A 20 mm polished rod slides 10 mm in and out of an air cylinder at about 100 mm/s, in a dusty place with some condensation. This part keeps the dirt off the rod's bush.

Measured forward from the inner side of its groove:
- Groove 26 mm diameter, from 0 to 3.
- Mouth in front of it 23 mm diameter, opening at 4.5 with a 0.5 mm chamfer.
- Nothing may pass 5, the cylinder's front face.
- Behind the groove is a web with a 21 mm hole.

It goes in by hand from the front, with no other fastening, and must stay in as the rod moves out. It sees no air pressure. Copper alloys and PTFE are banned. -20 to 80 °C; 3,000 a year.

It has to fold through a 23 mm mouth and open again in a 26 mm groove, so it is moulded in polyurethane, which also stands up to grit.

The heel is 26 mm across and 3 mm wide and fills the groove. That leaves a 1.5 mm step all round to hold it against the rod's pull. Its bore, 20.8 mm, stays clear of the rod, so only the lip rubs.

The lip narrows to 19.6 mm, biting 0.2 mm a side, and is about 0.7 mm thick so that it can follow the rod. It ends at 4.6 mm, 0.4 mm inside the cylinder's face. A 23 mm collar fills the mouth to 3.7 mm and leaves little room for dirt.

One core forms the whole bore, so no mould joint crosses the wiping edge. The gate is on the heel.

CAD program (FreeCAD, mm):

```python
"""Wiper. Drawn free, heel on z = 0: the lip bites on the rod."""

import FreeCAD as App
import Part
from FreeCAD import Vector

WIPER_MOUTH_D = 23
WIPER_GROOVE_D = 26
WIPER_GROOVE_W = 3
ROD_D = 20
WIPER_H, WIPER_COLLAR, WIPER_LIP_D = 4.6, 3.7, 21
WIPER_BITE, WIPER_CLEAR, WIPER_LAND = 0.2, 0.4, 0.3


def section(outline):
    """Half section through the Z axis, from (radius, z) corners."""
    points = [Vector(r, 0, z) for r, z in outline]
    return Part.Face(Part.makePolygon(points + points[:1]))


heel, lip = ROD_D / 2 + WIPER_CLEAR, ROD_D / 2 - WIPER_BITE
wiper = section([(heel, 0), (WIPER_GROOVE_D / 2, 0), (WIPER_GROOVE_D / 2, WIPER_GROOVE_W), (WIPER_MOUTH_D / 2, WIPER_GROOVE_W),
                 (WIPER_MOUTH_D / 2, WIPER_COLLAR), (WIPER_LIP_D / 2 + WIPER_LAND, WIPER_COLLAR), (WIPER_LIP_D / 2, WIPER_H),
                 (lip, WIPER_H), (lip, WIPER_H - WIPER_LAND), (heel, WIPER_GROOVE_W - WIPER_LAND)]).revolve(Vector(0, 0, 0), Vector(0, 0, 1), 360)

result = wiper
Part.show(result)
```
